Six a year: the left front leg of a robot's six-faced, cloth-covered camera tower. Heights are from the deck, distances from the tower's axis, azimuths from the rear.

- Cloth, at heights 8 and 204 mm: leg face (240°) 158 and 104; front face (180°) 118 and 98; side face (300°) 121 and 78. These are to its outside; leave 3 mm inside that for the cloth, 0.5 mm, and its tape, 2.5 mm.
- The neighbouring legs take over at the middles of the front and side faces.
- Deck: M4 threads at 171 mm, 16 either side of 240°. A cover lies 5 to 7 mm up.
- Camera shelf: its flange lies behind the leg face, with M4 threads 178 mm up, 26 mm frontward and 10 rearward of the middle.
- Keep open, centred: front arch 180 wide at height 8, 64 at 137; side arch 184 and 124 at 77; side hand hole 60 x 37, from 153 up.
- A 5 mm lamp shows through the leg face, 18 mm rearward, 164 up.

Lifting puts 90 N on this leg, double when snatched.

The leg must follow three leaning faces and stay light, so it is one piece of 2 mm 5052, laser-cut and folded. Wings to the middles of the front and side faces turn a flat strip into a channel, which makes it stiff. Their cut-outs are 1 mm larger all round than the openings in the cloth, so the cloth covers the metal edge.

A foot 50 mm wide turns outward under the cover, where both deck screws can be reached before the cover goes on. Sheet and a low screw head together take 4.2 of the 5 mm there.

The foot is the weak place. A snatched lift of 180 N acts about 16 mm from the screws, whose holes leave 40 mm of the foot's width: 180 x 16/(40 x 2²/6) = 108 MPa, within what 5052-H32 bears.

Screw holes are 5 mm for M4, to take up folding errors, and the lamp gets 5.1 mm. The leg is tumbled, which eases the edges of the hand hole, and powder coated with the lamp hole plugged: 0.06 mm of coat on its wall would already leave less than 5 mm.

The model, in CadQuery:

```python
"""Left tower leg. Heights here count from the floor, 221 mm below the deck; x points to the rear, y to the robot's right."""

import math
import cadquery as cq

SHEET, BEND_R = 2, 2
THICK_SHEET, THICK_BEND_R = 3, 4  # the camera shelf
BASE_TOP = 228
COVER_GAP = 5
DECK_TOP = BASE_TOP - SHEET - COVER_GAP
SEAM = 0.4
SKIRT_HOLE = 5
HEM = (229, 150, 121, 158, 118)
KNEE = (425, 88, 78, 104, 98)
CLOTH = 0.5
TAPE_T = 2.5
FRAME_IN = CLOTH + TAPE_T
SIDE_ARCH, FRONT_ARCH = (92, 62, 298), (90, 32, 358)  # half widths at hem and top, height
HANDLE_W, HANDLE_Z, HANDLE_H = 60, 374, 37
FOOT_W = 50
FOOT_OUT = 22
FOOT_SCREW_OUT = 13
FOOT_SCREW_U = 16
TAB_SCREW = 22
SHELF_TAB = (-8, (-18, 18))  # middle, screws
LEG_FACE = 4
LAMP_U, LAMP_Z, LAMP_HOLE = 18, 385, 5.1
SIDES = (1, -1)


def polar(r, angle):
    return r * math.cos(math.radians(angle)), r * math.sin(math.radians(angle))


def hexagon(row):
    return [row[column] for column in (1, 2, 3, 4, 3, 2)]


def tower_face(k, inset=0):
    """Face k of the lower tier: x runs round the tower, y up its slope, z outward."""
    azimuth, low, high = 60 * k, hexagon(HEM)[k % 6], hexagon(KNEE)[k % 6]
    normal = cq.Vector(*polar(KNEE[0] - HEM[0], azimuth), low - high).normalized()
    origin = cq.Vector(*polar(low, azimuth), HEM[0]) - normal * inset
    return cq.Plane(origin, cq.Vector(*polar(1, azimuth + 90), 0), normal)


def up_slope(face, z):
    return (z - face.origin.z) / face.yDir.z


def spot(face, u, z):
    """The place on a face that lies u along it, at height z."""
    return face.toWorldCoords((u, up_slope(face, z), 0))


def bend_axis(a, b, radius):
    """A point and the direction of the axis of a bend of that outer radius between two planes, which are the bend's outside."""
    n, m = a.zDir, b.zDir
    way = n.cross(m)
    point = m.cross(way) * (n.dot(a.origin) - radius) + way.cross(n) * (m.dot(b.origin) - radius)
    return point * (1 / way.dot(way)), way


def corner_ends(a, b, *heights):
    """Points on the bend's axis at these heights."""
    point, way = bend_axis(a, b, BEND_R + SHEET)
    return [point + way * ((z - point.z) / way.z) for z in heights]


def tab_ends(face, level, width):
    """Ends of the bend's axis between a leaning face and a level plate."""
    point, _ = bend_axis(face, level, BEND_R + SHEET)
    centre = point - face.xDir * point.dot(face.xDir)
    return [centre + face.xDir * (way * width / 2) for way in (-1, 1)]


def wall(face, points):
    """A flat of sheet metal whose outside lies on the face."""
    flat = [face.toLocalCoords(p) for p in points]
    return cq.Workplane(face).polyline([(p.x, p.y) for p in flat]).close().extrude(-SHEET)


def bend(a, b, ends):
    """The bend between two flats, from one end of its axis to the other."""
    inner, outer = BEND_R, BEND_R + SHEET
    strip = [end + a.zDir * r for end, r in zip((*ends, *ends[::-1]), (inner, inner, outer, outer))]
    section = cq.Face.makeFromWires(cq.Wire.makePolygon(strip, close=True))
    point, way = bend_axis(a, b, outer)
    angle = math.degrees(a.zDir.getAngle(b.zDir))
    return cq.Workplane(obj=cq.Solid.revolve(section, angle, point, point + way))


def tower_openings(k, margin=0):
    """The arch of face k and, on the sides, the hand hole above it, as (u, z) outlines with the radii of their lower and upper corners."""
    low, high, top = (size + margin for size in (FRONT_ARCH if k == 3 else SIDE_ARCH))
    foot = low + 20 * (low - high) / (top - HEM[0])
    half, z0, z1 = HANDLE_W / 2 + margin, HANDLE_Z - margin, HANDLE_Z + HANDLE_H + margin
    arch = [(-foot, HEM[0] - 20), (foot, HEM[0] - 20), (high, top), (-high, top)], 0, 24 if k == 3 else 12
    return [arch] if k == 3 else [arch, ([(-half, z0), (half, z0), (half, z1), (-half, z1)], 6, half - 3)]


def opening_tool(face, points, low_r, high_r):
    corners = [cq.Vector(u, up_slope(face, z), 0) for u, z in points]
    sketch = cq.Sketch().face(cq.Wire.makePolygon(corners, close=True))
    sketch = sketch.vertices(">Y").fillet(high_r).reset()
    if low_r:
        sketch = sketch.vertices("<Y").fillet(low_r).reset()
    return cq.Workplane(face).placeSketch(sketch).extrude(SHEET + 0.1, both=True)


def drill(plane, points, d):
    return cq.Workplane(plane).pushPoints(points).circle(d / 2).extrude(SHEET + 0.1, both=True)


# A leg with a wing to the middle of each next face and a foot turned outward
face, top = tower_face(LEG_FACE, FRAME_IN), KNEE[0] - 2
inside = tower_face(LEG_FACE, FRAME_IN + SHEET)
turned = cq.Plane(inside.origin, inside.xDir, -inside.zDir)
sole = cq.Plane((0, 0, DECK_TOP), (1, 0, 0), (0, 0, -1))
heel = tab_ends(turned, sole, FOOT_W)
wings = [tower_face(LEG_FACE + s, FRAME_IN) for s in SIDES]
edges = [corner_ends(face, wing, HEM[0], top) for wing in wings]

leg = wall(face, [*heel, *edges[0], *edges[1][::-1]])
for s, wing, edge in zip(SIDES, wings, edges):
    leg = leg.union(bend(face, wing, edge))
    leg = leg.union(wall(wing, [*edge, spot(wing, -s * SEAM, top), spot(wing, -s * SEAM, HEM[0])]))

toe = cq.Vector(*polar(FOOT_OUT, 60 * LEG_FACE), 0)
leg = leg.union(bend(turned, sole, heel))
leg = leg.union(wall(sole, [*heel, *(end + toe for end in heel[::-1])]))

for s, wing in zip(SIDES, wings):
    for opening in tower_openings((LEG_FACE + s) % 6, 1):
        leg = leg.cut(opening_tool(wing, *opening))

# Screws through the foot into the deck
deck = cq.Plane((0, 0, DECK_TOP), (*polar(1, 60 * LEG_FACE), 0), (0, 0, 1))
foot_screw = hexagon(HEM)[LEG_FACE] + FOOT_SCREW_OUT
leg = leg.cut(drill(deck, [(foot_screw, s * FOOT_SCREW_U) for s in SIDES], SKIRT_HOLE))

# Screws into the tab that hangs from the camera shelf
shelf = cq.Plane((0, 0, KNEE[0]), (1, 0, 0), (0, 0, 1))
root = face.toLocalCoords(bend_axis(inside, shelf, THICK_BEND_R + THICK_SHEET)[0]).y
middle, screws = SHELF_TAB
leg = leg.cut(drill(face, [(middle + u, root - TAB_SCREW) for u in screws], SKIRT_HOLE))

# Charge lamp
leg = leg.cut(drill(face, [(LAMP_U, up_slope(face, LAMP_Z))], LAMP_HOLE))

result = leg
```
